A current path for 100 A is needed between the brass hinge and the lower cable connector of a pole-mounted fuse cutout, where a zinc-coated steel bracket alongside already carries all mechanical load. Taking the M8 bolt's axis at the hinge's underside as datum, the seat there is 29 mm wide, and two 3 mm pins that must not drop out end just above it, 8.5 mm ahead and 8 mm to either side; the connector's upright face, 26 mm high, stands 24.5 mm behind, with its own M8 bolt 27 mm below. The bracket lies under and in front of the part, with an outer bend radius of 8.3 mm and its upright rear face 23 mm behind the datum; the sites are coastal, and the yearly need is 30,000.

Since the bracket takes the forces, this part can be sized for current alone. Copper strip of 28 × 1.52 mm gives 42.6 mm², so 100 A make 2.3 A/mm². Beside the 9 mm bolt holes 28.9 mm² remain, or 3.5 A/mm², but only locally and where the strip is clamped against brass. The thickness also fills the 1.5 mm between bracket and connector.

It is a plain right angle, blanked and bent in a progressive die. The inner radius of 8.3 mm equals the bracket's outer one, so both legs lie flat and the bolts clamp metal on metal.

The level leg runs 14 mm past its bolt and so closes the holes of the two pins from below. The upright leg ends level with the connector's lower edge, 13 mm under its bolt, so the connector's full height makes contact. The strap has 15 µm of tin all over, plated after blanking and bending so that the cut edges and the holes are covered too. Bare copper would be wrong for the coast: in salt air it would eat away the zinc of the bracket it is clamped to, and then the steel that carries the load. Tin attacks zinc far less, and it adds only 0.03 mm to the thickness.

The part in CadQuery (millimetres):

```python
"""Strap. The origin is the middle of the cutout's insulator, with x ahead and z up; the brief's datum lies at x = 51.5, z = -135."""

import cadquery as cq

BOLT_HOLE = 9
BOLT_X = 51.5
HOUSING_END = 134
COVER = 4
TONGUE_Z = HOUSING_END - COVER
HINGE_PAD_T = 5
STRIP_T, STRIP_W, BRACKET_T, BRACKET_R, BRACKET_END, CORNER_R = 1.52, 28, 4.76, 3.5, 65.5, 3
POST_X = 27
STRAP_END = -175
CLAMP_Z = -162
STRAP_TOP = -TONGUE_Z - HINGE_PAD_T
NESTED_R = BRACKET_R + BRACKET_T
BEND_X = POST_X + STRIP_T + NESTED_R
BEND_Z = STRAP_TOP - STRIP_T - NESTED_R

# A bent strip of copper, drawn without its 0.015 mm of tin
strap = (
    cq.Workplane("XZ")
    .moveTo(POST_X, STRAP_END)
    .lineTo(POST_X, BEND_Z)
    .tangentArcPoint((BEND_X, STRAP_TOP), relative=False)
    .lineTo(BRACKET_END, STRAP_TOP)
    .lineTo(BRACKET_END, STRAP_TOP - STRIP_T)
    .lineTo(BEND_X, STRAP_TOP - STRIP_T)
    .tangentArcPoint((POST_X + STRIP_T, BEND_Z), relative=False)
    .lineTo(POST_X + STRIP_T, STRAP_END)
    .close()
    .extrude(STRIP_W / 2, both=True)
)

# Rounded corners at both ends
strap = strap.faces("<Z").edges("|X").fillet(CORNER_R)
strap = strap.faces(">X").edges("|Z").fillet(CORNER_R)

# Bolt and clamp holes
strap = strap.faces(">Z").workplane(origin=(BOLT_X, 0, 0)).hole(BOLT_HOLE)
strap = strap.faces("<X").workplane(origin=(0, 0, CLAMP_Z)).hole(BOLT_HOLE)

result = strap
```
